This upper half of a car-charging connector's handle must stand rain, −25 to +40 °C and a car wheel at 5 kN; 20,000 a year are needed. Measured from the handle's front and up from the connector's axis, the seam to the lower shell runs level for 70 mm, then bends 28° down on a 187 mm radius; that shell offers a tongue 1.4 mm high, 1.5 mm in from the outside, and screws at 17 mm (±24 mm) and 116 mm (±13.5 mm), in bosses that end at 6 and −3 mm. Both hold the nose's flange, 31.7 mm in radius with a flat 24.5 mm up, and 2.7 to 5.7 mm back, and the cable collar's 20 mm neck at 146 mm; this one also carries a switch board, top face at 14.8 mm and screws at 28 and 69 mm on the centre line, a 3 mm seal on it, and a 19 × 23 mm thumb button centred at 47 mm, top at 28.5 mm, with 1.3 mm travel.

A wheel tries to flatten the handle, so the shell is a vault with 2.8 mm walls and six cross ribs. The ribs are 1.6 mm thick at the seam and have windows for board and cores. Glass-filled polyamide gives the stiffness; the 5 kN is still to be tested.

Water is stopped at each joint. The seam has a recess that leaves 0.2 mm round the lower shell's tongue for adhesive. A groove takes the nose's flange in a bead of the same adhesive, and a rib bored to 19.4 mm squeezes the collar's neck by 0.3 mm a side. The bead also runs across this rib and fills the 0.2 mm between it and the lower shell's. A ring of adhesive on each screw boss stops what comes up the screw holes. The frame round the button ends 2.25 mm above the board and so squeezes the 3 mm seal by 25%.

Behind the button a flat thumb rest lies 1.8 mm below its top. After the full 1.3 mm of travel the button still stands 0.5 mm above it, so the shell doesn't stop the thumb. The screw bosses open downwards, which leaves no screw holes on top.

The collar's rib grows from 1.4 mm at the seam to about 1.75 mm at the roof, so that the shell can leave its mould. A rib that thins from 2 mm at the seam to about 1.65 mm at the roof has an undercut of some 0.15 mm a side, which locks the stiff shell on the core. The collar's groove narrows upward, to 1.9 mm at its top, where the rib is 1.7 mm thick and has 0.2 mm of play; 1.6 mm at the seam would leave none.

CAD program (CadQuery, mm):

```python
"""Upper shell."""

from math import cos, radians, sin, sqrt, tan
import cadquery as cq

DRAFT = 0.6
LEAN = tan(radians(DRAFT))
PILOT = 2.4
BOSS = 6.4
ROOT = 0.7
NOSE_R = 29.7
NOSE_FLAT = 22.5
FLANGE = 2
FLANGE_AT = 2.7
FLANGE_T = 3
HANDLE = [  # x, half width, top, half width at the crease, its drop under the top, flatness of the back
    (0, 35, 28, 34.6, 22, 0), (15, 35, 28.5, 34.6, 22.5, 0), (30, 34, 28.5, 33.5, 22, 0),
    (45, 33, 28.5, 32, 20, 0.05), (60, 30, 28, 28, 14, 0.2), (75, 26, 27, 20.5, 7, 0.6),
    (90, 24.5, 24.5, 15.5, 3.5, 0.9), (105, 25, 21.5, 14.5, 3, 1), (120, 24.5, 17, 14.5, 3, 1),
    (135, 23, 10.5, 14, 3, 1), (150, 20, 2.5, 13, 3, 1), (165, 17.5, -6.5, 12, 3, 1), (180, 15, -17.5, 11, 3, 1)]
SHELL, KNEE, SPINE_R, BEND, TONGUE = 2.8, 70, 187, 28, 1.5
SHELL_SCREWS = [(x, s * y, z) for x, y, z in ((17, 24, 6), (116, 13.5, -3)) for s in (-1, 1)]  # z: where the bosses meet
RIB_T, RIBS = 1.6, [(28, 22, 18.5, 19), (47, 21.5, 18.5, 16), (69, 16, 18.5, 11), (93, 11, 9.5, 9.5), (105, 11, 9.5, 9.5), (126, 11, 10, 10)]  # x; half width, height and depth of its window
KEY_X = 146
KEY_T = 2
NECK_D = 20
BUTTON_X = 47
BUTTON_L = 19
BUTTON_W = 23
BUTTON_R = 5
BUTTON_TOP = 28.5
BUTTON_SEAT = 24
THUMB_X, THUMB_L, THUMB_Z = BUTTON_X + 20, 28, BUTTON_TOP - 1.8
PLUG_BOARD_TOP = 14.8
PLUG_BOARD_SCREWS = [(28, 0), (69, 0)]
MAT_T = 3
MAT_SQUEEZE = 0.25
TAIL = cq.Plane(
    (KNEE + SPINE_R * sin(radians(BEND)), 0, SPINE_R * (cos(radians(BEND)) - 1)),
    (0, 1, 0),
    (cos(radians(BEND)), 0, -sin(radians(BEND))),
)


def peg(d, z0, z1):
    """Round, d across at z0, drafted toward z1."""
    height = abs(z1 - z0)
    cone = cq.Solid.makeCone(d / 2, d / 2 - height * LEAN, height, cq.Vector(0, 0, z0), cq.Vector(0, 0, z1 - z0))
    return cq.Workplane(obj=cone)


def pad(w, h, r, z0, z1):
    """Rectangular, w x h at z0, drafted toward z1."""
    outline = cq.Sketch().rect(w, h)
    if r:
        outline = outline.vertices().fillet(r)
    plane = cq.Plane((0, 0, z0), (1, 0, 0), (0, 0, z1 - z0))
    return cq.Workplane(plane).placeSketch(outline).extrude(abs(z1 - z0), taper=DRAFT)


def dee(r, flat, x0, x1):
    """The Type 2 outline, flat up, from x0 to x1."""
    half = sqrt(r ** 2 - flat ** 2)
    return (
        cq.Workplane("YZ", origin=(x0, 0, 0))
        .moveTo(half, flat)
        .threePointArc((0, -r), (-half, flat))
        .close()
        .extrude(x1 - x0)
    )


def prism(plane, points, reach=400):
    return cq.Workplane(plane).polyline(points).close().extrude(reach, both=True)


def corners(part):
    """A part's sharp outside edges."""
    found = []
    for solid in part.solids().vals():
        for edge in solid.Edges():
            faces = edge.ancestors(solid, "Face").Faces()
            if len(faces) != 2:
                continue
            middle = edge.positionAt(0.5)
            n1, n2 = [face.normalAt(middle).normalized() for face in faces]
            if n1.cross(n2).Length > 0.5 and not solid.isInside(middle + (n1 - n2) * 0.01):
                found.append(edge)
    return found


def spine(x):
    return sqrt(SPINE_R ** 2 - max(x - KNEE, 0) ** 2) - SPINE_R


def under_spine(lift=0):
    """All that lies under the seam of the two shells."""
    return (
        cq.Workplane("XZ")
        .moveTo(200, -150)
        .lineTo(-80, -150)
        .lineTo(-80, lift)
        .lineTo(KNEE, lift)
        .tangentArcPoint((200, spine(200) + lift), relative=False)
        .close()
        .extrude(100, both=True)
    )


def handle_form(inset=0):
    """The handle's upper body, which runs 3 past the seam."""
    wires = []
    for x, half, top, crease, drop, flat in HANDLE:
        mid, steep = spine(x), SPINE_R / (SPINE_R + spine(x))
        half, top, base = half - inset, top - inset * steep, mid - 3
        crease, drop = crease - inset * (1 - 0.5 * flat), drop - inset * (1 - 0.85 * flat)
        lean, rise, run = crease * (0.1 + 0.9 * flat), drop * (2.5 - 0.5 * flat), crease * (2.5 - 1.5 * flat)
        half += 0.03 * (half - crease)
        left, right = [
            cq.Edge.makeBezier([
                cq.Vector(x, s * half, base),
                cq.Vector(x, s * (half - 0.1), mid + (top - drop - mid) / 4),
                cq.Vector(x, s * crease, top - drop),
            ])
            for s in (1, -1)
        ]
        bow = cq.Edge.makeSpline(
            [cq.Vector(x, crease, top - drop), cq.Vector(x, 0, top), cq.Vector(x, -crease, top - drop)],
            tangents=[cq.Vector(0, -lean, rise), cq.Vector(0, -run, 0), cq.Vector(0, -lean, -rise)],
            parameters=[0, 1, 2],
            scale=False,
        )
        vault = cq.Wire.assembleEdges([left, bow, right])
        if inset == SHELL:  # inside, the creases are rounded
            steps = [k / 16 for k in range(17)]
            vault = cq.Edge.makeSpline(
                [vault.positionAt(t) for t in steps],
                tangents=[vault.tangentAt(t) * vault.Length() for t in (0, 1)],
                parameters=steps,
                scale=False,
            )
        floor = cq.Edge.makeLine(cq.Vector(x, -half, base), cq.Vector(x, half, base))
        wires.append(cq.Wire.assembleEdges([floor, *vault.Edges()]))
    return cq.Workplane(obj=cq.Solid.makeLoft(wires))


def collar_key():
    """The rib of the shells that keys the tail collar and squeezes its neck."""
    neck = cq.Workplane(TAIL).workplane(offset=-50).circle((NECK_D - 0.6) / 2).extrude(70)
    half = KEY_T / 2 - 0.3  # at the seam; the rib grows toward the roof, where the collar's groove narrows
    return bulkhead(-half, half).translate((KEY_X, 0, spine(KEY_X))).cut(neck)


def bulkhead(x0, x1):
    """A wall across the handle, drafted toward the seam."""
    return prism("XZ", [(x0 - abs(z) * LEAN, z) for z in (50, 0, -50)] + [(x1 + abs(z) * LEAN, z) for z in (-50, 0, 50)])


def cross_rib(x, half, high, deep):
    """Stiffens the handle against a car's wheel; cores and board pass through its window."""
    side = [(half - 1, high), (half, TONGUE), (half - 0.5, -deep / 3), (half / 2, -deep)]
    window = prism("YZ", side + [(-y, z) for y, z in side[::-1]], 5)
    return bulkhead(-RIB_T / 2, RIB_T / 2).translate((0, 0, TONGUE)).cut(window).translate((x, 0, spine(x)))


def shell(features):
    """Half of the handle, with its ribs, the groove for the nose's flange, the collar's key, a lap from the one to the other, and the given bosses."""
    behind = FLANGE_AT + FLANGE_T
    room = handle_form(SHELL)
    for wall in [bulkhead(-5, FLANGE_AT - 0.45), bulkhead(behind + 0.45, behind + 2.2), collar_key(), *[cross_rib(*rib) for rib in RIBS], features]:
        room = room.cut(wall)
    feet = []
    for edge in corners(room):
        middle = edge.positionAt(0.5)
        if 0 <= middle.x <= KEY_X + KEY_T and middle.z - spine(middle.x) > -2.6:  # all but the open edges beyond the seam
            feet.append(edge)
    room = room.newObject(feet).fillet(ROOT)

    lip = (
        handle_form(SHELL / 2 - 0.1)
        .intersect(under_spine(TONGUE + 0.1))
        .intersect(cq.Workplane(origin=((FLANGE_AT + KEY_X + KEY_T) / 2, 0, 0)).box(KEY_X + KEY_T + 0.3, 100, 200))
    )
    return (
        handle_form()
        .cut(under_spine())
        .cut(lip)
        .cut(cq.Workplane(TAIL).rect(200, 200).extrude(100))
        .cut(bulkhead(-5, 0.05))
        .cut(dee(NOSE_R + 0.15, NOSE_FLAT + 0.15, -1, 9))
        .cut(dee(NOSE_R + FLANGE + 0.15, NOSE_FLAT + FLANGE + 0.15, FLANGE_AT - 0.1, behind + 0.1))
        .cut(room)
    )


well = PLUG_BOARD_TOP + MAT_T * (1 - MAT_SQUEEZE)
bosses = pad(BUTTON_L + 7.4, BUTTON_W + 7.4, BUTTON_R + 3.7, 32, well).translate((BUTTON_X, 0, 0))
# a flat ceiling under the thumb rest
bosses = bosses.union(pad(2 * (THUMB_X - BUTTON_X), 2 * BUTTON_W, 0, 32, THUMB_Z - SHELL).translate((THUMB_X, 0, 0)))
for x, y, z in SHELL_SCREWS + [(x, y, PLUG_BOARD_TOP) for x, y in PLUG_BOARD_SCREWS]:
    bosses = bosses.union(peg(BOSS + 0.5, 32, z).translate((x, y, 0)))

p = shell(bosses)
for x, y, z in SHELL_SCREWS:
    p = p.cut(peg(PILOT + 0.1, z, z + 15).translate((x, y, 0)))
for x, y in PLUG_BOARD_SCREWS:
    p = p.cut(peg(PILOT + 0.1, PLUG_BOARD_TOP, PLUG_BOARD_TOP + 9.5).translate((x, y, 0)))

button = pad(BUTTON_L + 4.2, BUTTON_W + 4.2, BUTTON_R + 2.1, well, BUTTON_SEAT).faces(">Z").edges().fillet(0.4)
p = p.cut(button.translate((BUTTON_X, 0, 0)))
p = p.cut(pad(BUTTON_L + 0.6, BUTTON_W + 0.6, BUTTON_R + 0.3, well, 32).translate((BUTTON_X, 0, 0)))

# thumb rest
wide = (BUTTON_W - 3) / 2
narrow = wide - THUMB_L / tan(radians(84))
thumb_rest = (
    cq.Workplane("XY", origin=(THUMB_X, 0, THUMB_Z))
    .polyline([(-THUMB_L / 2, -wide), (THUMB_L / 2, -narrow), (THUMB_L / 2, narrow), (-THUMB_L / 2, wide)])
    .close()
    .extrude(3)
)
result = p.cut(thumb_rest)
```
